Each rotor arm of a heavy drone folds sideways for transport. This is the half of the joint that stays on the aircraft. One design must serve left and right arms.

Datum: x outward along the arm, y toward the folding side, z parallel to the hinge pin; x 0 at the pin; mm.

- Inboard: a 50 mm aluminium tube ends at x −14, with leads inside needing a 44 mm way. Rivets of 4.8 at x −44, z sides.
- Pin: 12 diameter at y 38, 70 between head and nut. The moving knuckle with its bushes is 43.8 high.
- The moving arm has a 56.9 mm round band from x 41; it swings up to 156° toward +y.
- A clamp pivots and locks on 6 by 26 pins along x, centred at x 55, y −7, z ±43. Its tongues are 12 wide.
- An M6 × 0.75 locking plunger along x at y −16, z 43 or −43.
- Load: 450 N along z, 550 out from the pin.
- Outdoors; 16,000 a year.

The load makes 450 × 0.55 = 248 N m at the joint. Held 55 mm from the pin, that is about 4.5 kN on the arm's band, so I choose 7075-T6, forged and then machined where parts meet.

The band lies in a half-round cradle with a 57 mm bore and a 5 mm wall. The cradle's lips stop at y −0.2, just short of half way round, which lets the arm swing out toward +y; the clamp closes that side.

Two 13 mm thick ears hold the pin. They stand 44 mm apart, 0.2 mm more than the knuckle with its bushes. The inboard socket is bored 50.2 mm for the bonded tube, with a shoulder at x −14 that sets its depth.

Above and below the cradle are forks with 13 mm slots for the clamp's tongues. The shape is the same on both sides of z 0, including the plunger threads, so turning it over changes its hand. The flat forged sides have 3° of draft.

CAD program (FreeCAD, mm):

```python
"""Fixed hinge."""

import math
import FreeCAD as App
import Part
from FreeCAD import Vector

FORGE_DRAFT = 3
X, Y, Z = Vector(1, 0, 0), Vector(0, 1, 0), Vector(0, 0, 1)


def hole(at, along, d, depth, **more):
    """A drilled hole; tap, ream and countersink name its finish, thread the length that is tapped."""
    return dict(at=Vector(*at), along=along, d=d, depth=depth, **more)


SOCKET_BORE, SOCKET_R, CABLE_BORE = 50.2, 28.5, 44
HINGE_MOUTH = 8
HINGE_SEAT = 14
FIXED_END = 62
PIN_Y = 38
PIN_D = 12
KNUCKLE_R = 12
EAR_IN = 22
EAR_OUT = 35
EAR_FLOOR = 18
CRADLE_R = 33.5
LATCH_X = 55
LATCH_HALF = 13
FORK_HALF = 6.5
CATCH_Y, CATCH_Z, LATCH_PIN, FORK_FLOOR, FORK_TOP = -7, 43, 6, 35.5, 50
FORK_END = -23.5
SAFETY_Y = -16
FIXED_RIVET_X = -44
RIVET_HOLE = 4.9
FIXED_HINGE_HOLES = ([hole((FIXED_RIVET_X, 0, s * SOCKET_R), Vector(0, 0, -s), RIVET_HOLE, 7) for s in (1, -1)]
                     + [hole((LATCH_X + LATCH_HALF + 0.5, SAFETY_Y, s * CATCH_Z), Vector(-1, 0, 0), 6, 13, tap=6, pitch=0.75, thread=10) for s in (1, -1)])


def box(x0, x1, y0, y1, z0, z1):
    return Part.makeBox(x1 - x0, y1 - y0, z1 - z0, Vector(x0, y0, z0))


def outline(points, inset=0, z=0):
    """A counterclockwise polygon, narrowed by the inset; a third number rounds that corner."""
    flat = [Vector(p[0], p[1], z) for p in points]
    corners = []
    for i, p in enumerate(points):
        u = (flat[i] - flat[i - 1]).normalize()
        v = (flat[(i + 1) % len(flat)] - flat[i]).normalize()
        corner = flat[i] + (Z.cross(u) + Z.cross(v)) * (inset / (1 + u.dot(v)))
        if len(p) > 2:
            # an inset tightens the outer corners and opens the inner ones
            side = 1 if u.cross(v).z > 0 else -1
            radius = p[2] - side * inset
            reach = radius * math.tan(u.getAngle(v) / 2)
            start, end = corner - u * reach, corner + v * reach
            centre = start + Z.cross(u) * (side * radius)
            middle = centre + (corner - centre).normalize() * radius
            corners.append((start, middle, end))
        else:
            corners.append((corner,))
    edges = []
    for before, here in zip(corners[-1:] + corners[:-1], corners):
        edges.append(Part.LineSegment(before[-1], here[0]).toShape())
        if len(here) == 3:
            edges.append(Part.Arc(*here).toShape())
    return Part.Wire(edges)


def twin(points, half, draft):
    """The same to both sides of the parting plane, narrowing by the draft."""
    inset = half * math.tan(math.radians(draft))
    return Part.makeLoft([outline(points, inset, -half), outline(points), outline(points, inset, half)], True, True)


def turned(profile):
    """A solid round the x axis through points (radius, place along the axis), in rising order."""
    parts = []
    for (r0, x0), (r1, x1) in zip(profile, profile[1:]):
        if x0 == x1:
            continue
        if r0 == r1:
            parts.append(Part.makeCylinder(r0, x1 - x0, Vector(x0, 0, 0), X))
        else:
            parts.append(Part.makeCone(r0, r1, x1 - x0, Vector(x0, 0, 0), X))
    return parts[0].multiFuse(parts[1:]).removeSplitter()


def drill(shape, holes):
    for h in holes:
        at, along, r = h["at"], h["along"], h["d"] / 2
        tip = 0.3 * h["d"]
        straight = h["depth"] - tip
        tool = Part.makeCylinder(r, straight + 2, at - along * 2, along)
        tool = tool.fuse(Part.makeCone(r, 0, tip, at + along * straight, along))
        shape = shape.cut(tool)
    return shape


def tube_seat(mouth):
    """The bonded seat of a 50 mm tube, with its lead-in, shoulder and cable way."""
    r = SOCKET_BORE / 2
    return turned([(r + 1.5, -mouth - 1), (r, -mouth + 1.6), (r, -HINGE_SEAT), (CABLE_BORE / 2, -HINGE_SEAT), (CABLE_BORE / 2, 0)])


end = LATCH_X + LATCH_HALF + 2.5
hinge = turned([(SOCKET_R - 1, -70), (SOCKET_R, -52), (SOCKET_R, -30), (CRADLE_R, -16), (CRADLE_R, 80)])
hinge = hinge.common(twin([(-FIXED_END, -45), (end, -45), (end, 1.3), (-HINGE_MOUTH + 2, 1.3, 3), (-HINGE_MOUTH + 2, 45), (-FIXED_END, 45)], 40, FORGE_DRAFT))
hinge = hinge.fuse(twin([(-34, -10, 5), (3, -10, 5), (13.5, PIN_Y + 12, 11), (-9, PIN_Y + 12, 11), (-34, 10, 10)], EAR_OUT, FORGE_DRAFT)).removeSplitter()
fork_start = 2 * LATCH_X - end
hinge = hinge.fuse(twin([(fork_start, FORK_END, 4), (end, FORK_END, 4), (end, 1.3, 4), (fork_start, 1.3, 4)], FORK_TOP, FORGE_DRAFT)).removeSplitter()

hinge = hinge.cut(tube_seat(FIXED_END))
hinge = hinge.cut(Part.makeCylinder(SOCKET_R, end + 1 + HINGE_MOUTH, Vector(-HINGE_MOUTH, 0, 0), X))
hinge = hinge.cut(box(-40, 20, SOCKET_R + 0.2, 55, -EAR_IN, EAR_IN))
knuckle = box(-KNUCKLE_R - 1, 30, EAR_FLOOR, 55, -EAR_IN, EAR_IN)
knuckle = knuckle.makeFillet(5, [e for e in knuckle.Edges if e.BoundBox.YLength > 1])
hinge = hinge.cut(knuckle)
for s in (1, -1):
    low, high = sorted((s * FORK_FLOOR, s * 60))
    hinge = hinge.cut(box(LATCH_X - FORK_HALF, LATCH_X + FORK_HALF, FORK_END - 1, 5, low, high))
for s in (1, -1):
    hinge = hinge.cut(Part.makeCylinder((LATCH_PIN - 0.02) / 2, end - 36, Vector(36, CATCH_Y, s * CATCH_Z), X))
hinge = hinge.cut(Part.makeCylinder(PIN_D / 2, 2 * EAR_OUT, Vector(0, PIN_Y, -EAR_OUT), Z))
hinge = drill(hinge, FIXED_HINGE_HOLES)

result = hinge.removeSplitter()
Part.show(result)
```
